In a pipette's counter a small pinion between two number rings passes on the carry, and otherwise keeps the upper ring still. 150,000 are needed a year. Heights are from the pinion's underside.

- It turns on a fixed 1 mm pin, 7.0 mm from the rings' axle.
- Three are stacked on one pin at a pitch of 5.0 mm, with nothing else between them.
- Lower ring: a smooth drum 10.6 mm across, up to 1.05 mm, with one notch or two; above each notch, two teeth from 1.05 to 2.15 mm.
- Upper ring: 20 teeth from 2.25 to 3.45 mm; above that its own drum, 10.6 mm across.
- Both rings' teeth: module 0.5, pressure angle 20°, profile shift −0.3.
- A carry moves the upper ring by two teeth.
- The rings are PPSU. Everything is steamed at 121 °C and runs without grease.

The pinion must mesh, block and space, all within 5 mm. PEEK is strong enough for teeth this fine, bears steam and runs dry on PPSU; moulding makes 150,000 cheaply.

Eight teeth of module 0.5 with 20 on the ring give the 7.0 mm centres. A shift of +0.3 thickens the small pinion's roots and balances the rings' −0.3. The tips are 5.1 mm across.

Up to 1.2 mm only every other tooth is there. Two of those four straddle the smooth drum, so the pinion cannot turn until a notch comes round. From 1.2 to 3.3 mm all eight stand, and mesh with the carry pair and the upper gear. That leaves 0.15 mm to the drum below and to the drum above.

A 2.8 mm hub makes up the length to 5.0 mm, so the pinions space each other. A step 0.6 mm deep in its end sinks the gate's stub below the bearing face. The bore is 1.06 mm.

CAD program (CadQuery, mm):

```python
"""Carry pinion. Its hub makes it one ring's pitch long, so that the pinions stand on each other."""

from math import acos, cos, pi, radians, sin, tan
import cadquery as cq

GATE_ROOM = 0.6
PLAY = 0.2  # off the tips' diameter, to clear the rings' roots
MODULE = 0.5
PINION_TEETH = 8
SHIFT = 0.3
BACKLASH = 0.06
PRESSURE = radians(20)
RING_PITCH = 5
TOOTH_L = 1.2
TOOTH_GAP = 0.15
SPACER_D = 2.8
PIN_D = 1
PIN_BORE = 1.06


def teeth(count, which, shift, tip_d, start=0, module=MODULE):
    """A root circle with involute teeth at the numbered places; a gap lies on +x."""
    pitch = module * count / 2
    base, root, tip = pitch * cos(PRESSURE), pitch + (shift - 1.25) * module, tip_d / 2
    middle = (base + tip) / 2

    def polar(r, angle):
        return r * cos(angle), r * sin(angle)

    def flank(k, r, side):
        a = acos(min(base / r, 1))
        half = (module * (pi / 2 + 2 * shift * tan(PRESSURE)) - BACKLASH) / (2 * pitch) + tan(PRESSURE) - PRESSURE - tan(a) + a
        return polar(r, (k + 0.5) * 2 * pi / count + side * half)

    which = list(which)
    wheel = cq.Workplane("XY", origin=(0, 0, start)).moveTo(*flank(which[0], root, -1))
    for k, following in zip(which, which[1:] + [which[0] + count]):
        wheel = (
            wheel.lineTo(*flank(k, base, -1))
            .threePointArc(flank(k, middle, -1), flank(k, tip, -1))
            .lineTo(*flank(k, tip, 1))
            .threePointArc(flank(k, middle, 1), flank(k, base, 1))
            .lineTo(*flank(k, root, 1))
            .threePointArc(polar(root, (k + following + 1) * pi / count), flank(following, root, -1))
        )
    return wheel.close()


tip_d, top = MODULE * (PINION_TEETH + 2 + 2 * SHIFT) - PLAY, 3 * TOOTH_L - 2 * TOOTH_GAP

full_teeth = teeth(PINION_TEETH, range(PINION_TEETH), SHIFT, tip_d, start=TOOTH_L).extrude(top - TOOTH_L)
hub = cq.Workplane("XY", origin=(0, 0, top)).circle(SPACER_D / 2).extrude(RING_PITCH - top)
gate_step = (
    cq.Workplane("XY", origin=(PIN_D / 4, 0, RING_PITCH - GATE_ROOM))
    .box(SPACER_D - PIN_D / 4, 2 * SPACER_D, GATE_ROOM, centered=(False, True, False))
)

pinion = (
    teeth(PINION_TEETH, range(0, PINION_TEETH, 2), SHIFT, tip_d)
    .extrude(TOOTH_L)
    .union(full_teeth)
    .union(hub)
    .cut(gate_step)  # a step sinks the gate under the hub's bearing face
    .faces("<Z")
    .workplane(origin=(0, 0, 0))
    .hole(PIN_BORE)
)

result = pinion
```
